The power connector of a servo motor stands on a hollow pedestal, on a flat, bare aluminium seat 51 mm square on top of the housing. The pedestal also earths the connector to that seat, and the joint must keep water out (IP67).

From the seat's middle: the phase leads come up through a slot 20 mm across the motor and 10 mm along it, centred 12 mm to the rear. An earth terminal sits 5 mm to the rear and 14 mm to one side. The housing takes M4 threads elsewhere on the seat.

The connector has a 44.5 mm square flange, four M3 screws 34.9 mm apart that reach 4.6 mm into you, and a 35 mm body; its solder cups end 14 mm below the flange. Four leads, each of 80 mm or more, must lie looped beneath. Stay under 45 mm high. Yearly: 2,000.

Earthing and sealing share one joint, so metal must touch metal. The foot is faced and screwed hard on the seat, and a 1.5 mm O-ring lies in a groove 1.1 mm deep, squeezed 27%.

The body is a box open at both ends, die cast in A380 with 3 mm walls at the top. It tapers from 49 mm at the foot to 45 mm, which just carries the connector's flange. A height of 29.5 mm leaves about 16 mm under the solder cups for the looped leads.

Two ears inside take M4 screws, reached through the open top before the connector goes on, so no screw hole lies outside the seal. They sit 5.5 mm ahead of the middle, clear of the slot, and let the pedestal go on one way only.

The corner bosses are cored from below to even the walls. The 8.5 mm left on top holds blind M3 threads.

CAD program (FreeCAD, mm):

```python
"""Pedestal. Its faced foot is screwed hard on the housing's bare seat, which earths it."""

import math
import FreeCAD as App
import Part
from FreeCAD import Vector

COARSE = {3: 0.5, 4: 0.7, 5: 0.8, 6: 1, 8: 1.25, 10: 1.5}  # ISO 261 pitches
GASKET_SET = 0.8
CAST_DRAFT = 5
LOCK_WASHERS = {3: (3.1, 6.2, 0.8), 4: (4.1, 7.6, 0.9), 5: (5.1, 9.2, 1.2), 6: (6.1, 11.8, 1.6)}  # DIN 127 B
WIDE_WASHER = (3.2, 9, 0.8)  # ISO 7093
CORE_DRAFT = 1.7
PEDESTAL_FOOT = 49
PEDESTAL_TOP = 45
PEDESTAL_H = 29.5
PEDESTAL_CORNER = 2.5
PEDESTAL_WALL, PEDESTAL_BOSS_D, PEDESTAL_DECK, PEDESTAL_CORE_D = 3, 9, 8.5, 4
EARS, EAR_W, EAR_T, EAR_SPOT_D, EAR_SPOT = [(-5.5, 13.5), (-5.5, -13.5)], 10, 4.5, 8.5, 0.3
EAR_HOLE = 4.5
FOOT_GROOVE_R = 4.8
FOOT_GROOVE_W = 2.1
FOOT_GROOVE_DEPTH = 1.1
POWER = dict(flange=44.5, holes=34.9, hole=3.7, thread=38.1, high=23.6, rear=35)  # shell 24, 1 1/2-18 UNEF
SOCKET_T = 3
SOCKET_THREAD = 3
POWER_SCREW = 10
GRIP = {
    "power": POWER_SCREW - LOCK_WASHERS[3][2] - WIDE_WASHER[2] - SOCKET_T - GASKET_SET,
}


def tan(degrees):
    return math.tan(math.radians(degrees))


def square(pitch):
    return [(x * pitch / 2, y * pitch / 2) for x, y in ((1, 1), (-1, 1), (-1, -1), (1, -1))]


def polar(x, y, radius, degrees):
    """The point at this radius and angle from (x, y)."""
    angle = math.radians(degrees)
    return Vector(x + radius * math.cos(angle), y + radius * math.sin(angle), 0)


def four_corners(corner, z):
    """A closed wire at height z: the arcs through the corner's points, in each quadrant, joined by lines."""
    edges = []
    for i in range(4):
        turn = App.Rotation(Vector(0, 0, 1), 90 * i)
        after = App.Rotation(Vector(0, 0, 1), 90 * (i + 1))
        points = [turn.multVec(p) + Vector(0, 0, z) for p in corner]
        for j in range(0, len(points) - 1, 2):
            edges.append(Part.Arc(points[j], points[j + 1], points[j + 2]).toShape())
        edges.append(Part.LineSegment(points[-1], after.multVec(corner[0]) + Vector(0, 0, z)).toShape())
    return Part.Wire(edges)


def rounded_square(side, radius, z=0):
    middle = side / 2 - radius
    return four_corners([polar(middle, middle, radius, a) for a in (0, 45, 90)], z)


def tap_depths(thread, grip):
    """Depths of thread and of tap drill for a screw that goes grip deep."""
    threaded = math.ceil(10 * (grip + 1.5 * COARSE[thread]) + 0.5) / 10
    return threaded, math.ceil(10 * (threaded + 1.5 * COARSE[thread]) + 0.5) / 10


def tapped_hole(thread, grip):
    """A blind tapped hole, down from z = 0, that ends in a 140 degree drill point."""
    threaded, drilled = tap_depths(thread, grip)
    core = thread - COARSE[thread]
    corners = [(0, 0), (thread, 0), (thread, -threaded), (core, -threaded), (core, -drilled), (0, -drilled - core / 2 * tan(20)), (0, 0)]
    profile = Part.Face(Part.makePolygon([Vector(d / 2, 0, z) for d, z in corners]))
    return profile.revolve(Vector(0, 0, 0), Vector(0, 0, 1), 360)


def room_outline(inset, z):
    """The room between the bosses, drawn in by inset; its corners have a radius of 2 at the mouth."""
    mouth = PEDESTAL_TOP - 2 * PEDESTAL_WALL
    boss = POWER["holes"] / 2
    reach = PEDESTAL_BOSS_D / 2 + 2
    a = mouth / 2 - 2
    sweep = math.degrees(math.acos((boss - a) / reach))
    b = boss - reach * math.sin(math.radians(sweep))
    radius = 2 - inset
    corner = [
        polar(a, b, radius, 0),
        polar(a, b, radius, sweep / 2),
        polar(a, b, radius, sweep),
        polar(boss, boss, PEDESTAL_BOSS_D / 2 + inset, 225),
        polar(b, a, radius, 90 - sweep),
        polar(b, a, radius, 90 - sweep / 2),
        polar(b, a, radius, 90),
    ]
    return four_corners(corner, z)


def ear_outline(x, y, width, z):
    """An ear with a round end at (x, y), its root inside the wall."""
    half = width / 2
    root = math.copysign(PEDESTAL_TOP / 2, y)
    tip = y - math.copysign(half, y)
    a, b = Vector(x - half, root, z), Vector(x - half, y, z)
    c, d = Vector(x + half, y, z), Vector(x + half, root, z)
    return Part.Wire([
        Part.LineSegment(a, b).toShape(),
        Part.Arc(b, Vector(x, tip, z), c).toShape(),
        Part.LineSegment(c, d).toShape(),
        Part.LineSegment(d, a).toShape(),
    ])


def pedestal_casting():
    """A tapered box, open at both ends, with a boss in each corner and two ears at its foot."""
    casting = Part.makeLoft([
        rounded_square(PEDESTAL_FOOT, PEDESTAL_CORNER),
        rounded_square(PEDESTAL_TOP, PEDESTAL_CORNER, PEDESTAL_H),
    ], True, True)
    room = Part.makeLoft([
        room_outline(PEDESTAL_H * tan(CORE_DRAFT), 0),
        room_outline(0, PEDESTAL_H),
    ], True, True)
    ears = [
        Part.makeLoft([
            ear_outline(x, y, EAR_W + 2 * EAR_T * tan(CAST_DRAFT), 0),
            ear_outline(x, y, EAR_W, EAR_T),
        ], True, True)
        for x, y in EARS
    ]
    return casting.cut(room).multiFuse(ears).removeSplitter()


def pedestal_pins():
    """They core the corners out from below."""
    high = PEDESTAL_H - PEDESTAL_DECK
    return [
        Part.makeCone(PEDESTAL_CORE_D / 2 + high * tan(CORE_DRAFT), PEDESTAL_CORE_D / 2, high, Vector(x, y, 0))
        for x, y in square(POWER["holes"])
    ]


def foot_groove(beside=0):
    """The outline that runs so far outside the middle of the pedestal's O-ring groove."""
    radius = FOOT_GROOVE_R + beside
    return Part.Face(rounded_square(POWER["holes"] + 2 * radius, radius))


pedestal = pedestal_casting()
for pin in pedestal_pins():
    pedestal = pedestal.cut(pin)

groove = foot_groove(FOOT_GROOVE_W / 2).extrude(Vector(0, 0, FOOT_GROOVE_DEPTH))
groove = groove.cut(foot_groove(-FOOT_GROOVE_W / 2).extrude(Vector(0, 0, FOOT_GROOVE_DEPTH)))
pedestal = pedestal.cut(groove)

for x, y in EARS:
    pedestal = pedestal.cut(Part.makeCylinder(EAR_HOLE / 2, EAR_T, Vector(x, y, 0)))
    pedestal = pedestal.cut(Part.makeCylinder(EAR_SPOT_D / 2, EAR_T, Vector(x, y, EAR_T - EAR_SPOT)))

for x, y in square(POWER["holes"]):
    hole = tapped_hole(SOCKET_THREAD, GRIP["power"])
    pedestal = pedestal.cut(hole.translated(Vector(x, y, PEDESTAL_H)))

result = pedestal
Part.show(result)
```
